Design the air spring that bends one finger joint in a training glove. Its axis runs 20 mm above the joint; it must lengthen at 90 kPa to bend the joint 90°, push with at least 11 N on the straight finger, and pack again under 60 kPa of suction. Two frames hold it, their faces 18 mm apart when the finger is straight. Measured inward from each face, the frame's wall is 2 mm thick with a 9.9 mm seat. A rigid spigot reaches 7.7 mm in: 9.1 mm across within the wall, swelling behind it to a 10.5 mm crest at 3.4 mm, then 9.8 mm. The cloth lies 9.5 mm below the axis. The maker can't process thermoplastic elastomers. 260,000 are needed a year, and leaks mean returns.

Eleven newtons at 90 kPa need 122 mm². Crests of 17 mm and roots of 10 mm have a mean diameter of 13.5 mm, so 143 mm² and 12.9 N, and the crests clear the cloth by 1 mm.

The bend adds 20 x 1.57 = 31 mm to the 18 mm gap. Twelve folds pack at 1.5 mm each to fill exactly 18 mm. Blown at a pitch of 4.8 mm they are 57.6 mm long at rest, so they still push at 49 mm.

A hollow shape with folds calls for blow moulding, in two halves with no core. With elastomers excluded I take LDPE at a 0.4 mm wall. Its stiffness and fatigue are the weak spot: suction pulls with only 0.06 x 143 = 8.6 N, which probably won't pack it fully. Samples must settle both.

The necks have a 9 mm bore, stretched 9 % by the 9.8 mm shank to seal. A hollow 10.8 mm bead, 2.1 mm from the folds, locks behind the frame's wall.

The part in CadQuery (millimetres):

```python
"""Bellows. Blown with its folds open, and drawn as suction packs it."""

from math import asin, atan2, cos, hypot, sin
import cadquery as cq

FOLDS, FOLD_WALL = 12, 0.4
PACKED = FOLD_PITCH, CREST_D, ROOT_D, FOLD_R = 1.5, 17, 10, 0.35  # under suction
NECK_D, NECK_BORE, NECK_L = 10, 9, 7.7
BEAD_D = 10.8
BEAD_L = 1.4
BEAD_RAMP = 0.4
CLIP_WALL = 2


def fold_points(state, side):
    """The folds' outer (1) or inner (-1) face as (along, radius): straight flanks between round roots and crests."""
    pitch, crest_d, root_d, radius = state
    root_r, crest_r = radius - side * FOLD_WALL / 2, radius + side * FOLD_WALL / 2
    root_x, root_y = -pitch / 2, (root_d - FOLD_WALL) / 2 + radius
    crest_y = (crest_d - FOLD_WALL) / 2 - radius
    rise = crest_y - root_y
    slope = atan2(rise, pitch / 2) + asin(2 * radius / hypot(pitch / 2, rise))
    bend = (root_x + root_r * sin(slope / 2), root_y - root_r * cos(slope / 2))
    low = (root_x + root_r * sin(slope), root_y - root_r * cos(slope))
    high = (-crest_r * sin(slope), crest_y + crest_r * cos(slope))
    return [
        bend, low, high, (0, crest_y + crest_r),
        (-high[0], high[1]), (-low[0], low[1]), (-bend[0], bend[1]), (pitch / 2, root_y - root_r),
    ]


def bellows_body(state, side, neck):
    """A bellows' outside or inside as a solid, from neck to neck; each neck has a hollow bead, which lies behind the clip's wall."""
    pitch = state[0]
    half, rise = FOLDS * pitch / 2, (BEAD_D - NECK_D) / 2
    bead = half + CLIP_WALL + 0.1
    fold = fold_points(state, side)
    end = [
        (half, fold[-1][1]),
        (half + BEAD_RAMP, neck),
        (bead, neck),
        (bead + BEAD_RAMP, neck + rise),
        (bead + BEAD_L, neck + rise),
        (bead + BEAD_L + BEAD_RAMP, neck),
        (half + NECK_L, neck),
    ]

    profile = cq.Workplane("XY").moveTo(-(half + NECK_L), 0)
    for a, r in reversed(end):
        profile = profile.lineTo(-a, r)
    for k in range(FOLDS):
        x = (k - (FOLDS - 1) / 2) * pitch
        p = [(x + a, r) for a, r in fold]
        profile = (
            profile.threePointArc(p[0], p[1])
            .lineTo(*p[2])
            .threePointArc(p[3], p[4])
            .lineTo(*p[5])
            .threePointArc(p[6], p[7])
        )
    for a, r in end[1:]:
        profile = profile.lineTo(a, r)
    return profile.lineTo(half + NECK_L, 0).close().revolve(360, (0, 0), (1, 0))


state = PACKED

outside = bellows_body(state, 1, NECK_D / 2)
inside = bellows_body(state, -1, NECK_BORE / 2)

result = outside.cut(inside)
```
